Two motors turn a robot with a payload of one tonne about its vertical axis, and both drive a single gear wheel on the input of a hollow reducer. Their pinions have 23 teeth of module 3 with a 20° pressure angle, are 44 mm wide, and stand on opposite sides, 199.5 mm from the wheel's axis. The reducer's input is a hollow shaft of Ø125.07 with a 10.5 mm wall and a fixed key, 10 mm wide and 3 mm proud, over a 36 mm long seat. At a full start it takes 800 Nm at up to 630 rpm, in both directions, and an emergency stop doubles that; it runs in oil, and 150 are made a year.

The centre distance fixes the teeth: 2 × 199.5 / 3 − 23 = 110. At 36 mm wide the wheel is narrower than its pinions by 8 mm, so it still meshes fully if it sits a little high or low.

Each pinion pushes with 400 / 0.165 = 2.4 kN. I use 16MnCr5, hobbed and case-hardened, for hard flanks on a tough core. The blank is a forged ring, because the hole is wide and cutting it from solid would waste steel. The body stays a plain disc.

The bore is ground to 125.00. The 0.07 of shrink on a thin hollow shaft gives about 17 MPa, enough for roughly 1800 Nm by friction, and the keyway is a safeguard. The teeth are thinned by 0.08 mm, since the flanks aren't ground after hardening and need room for their distortion.

The part in FreeCAD (millimetres):

```python
"""A1 wheel."""

import math
import FreeCAD as App
import Part
from FreeCAD import Vector

LEAD_IN = 0.5  # at each mouth of the bore


def polar(r, angle):
    return Vector(r * math.cos(math.radians(angle)), r * math.sin(math.radians(angle)), 0)


MODULE = 3  # all spur gears
A1_Z = 110
LEAD = 1  # at each end of the blank's outside

# DIN 6885: width, height, and depth in the shaft
KEY_W, KEY_H, KEY_DEPTH = 10, 8, 5

WHEEL_W = 36
BORE = 125
PRESSURE_ANGLE = 20
BACKLASH = 0.08  # off each tooth of pinions and wheels; the shop has no gear grinder, so their flanks stay as hobbed and hardened


def flank(module, teeth, top, backlash):
    """(radius, half the tooth's angle in degrees) from root to tip."""
    pitch = module * teeth / 2
    base, root, tip = pitch * math.cos(math.radians(PRESSURE_ANGLE)), pitch - 1.25 * module, pitch + top * module

    def involute(r):
        a = math.acos(min(base / r, 1))
        return math.tan(a) - a

    half = (math.pi * module / 2 - backlash) / (2 * pitch) + involute(pitch)
    return [(r, math.degrees(half - involute(r))) for r in (root + (tip - root) * k / 6 for k in range(7))]


def spline(points):
    curve = Part.BSplineCurve()
    curve.interpolate(points)
    return curve.toShape()


def toothed(module, teeth, backlash):
    """The outline of a gear or spline, a little higher than its blank."""
    side, edges = flank(module, teeth, 1.1, backlash), []
    for k in range(teeth):
        rising, falling, after = ([polar(r, 360 * n / teeth + way * a) for r, a in side] for n, way in ((k, -1), (k, 1), (k + 1, -1)))
        edges += [spline(rising), Part.makeLine(rising[-1], falling[-1]), spline(falling[::-1]), Part.makeLine(falling[0], after[0])]
    return Part.Face(Part.Wire(edges))


outer, inner = MODULE * (A1_Z + 2) / 2, BORE / 2
corners = [
    (outer - LEAD, 0),
    (outer, LEAD),
    (outer, WHEEL_W - LEAD),
    (outer - LEAD, WHEEL_W),
    (inner + LEAD_IN, WHEEL_W),
    (inner, WHEEL_W - LEAD_IN),
    (inner, LEAD_IN),
    (inner + LEAD_IN, 0),
]
profile = Part.Face(Part.makePolygon([Vector(r, 0, z) for r, z in corners + corners[:1]]))
# the seam lies in a tooth gap and within the keyway
profile.rotate(Vector(0, 0, 0), Vector(0, 0, 1), 180 / A1_Z)
blank = profile.revolve(Vector(0, 0, 0), Vector(0, 0, 1), 360)

key_top = inner - KEY_DEPTH + KEY_H + 0.3
keyway = Part.makeBox(key_top, KEY_W + 0.02, WHEEL_W + 2, Vector(0, -KEY_W / 2 - 0.01, -1))

teeth = toothed(MODULE, A1_Z, BACKLASH)
teeth.translate(Vector(0, 0, -1))
teeth = teeth.extrude(Vector(0, 0, WHEEL_W + 2))

result = blank.cut(keyway).common(teeth)
Part.show(result)
```
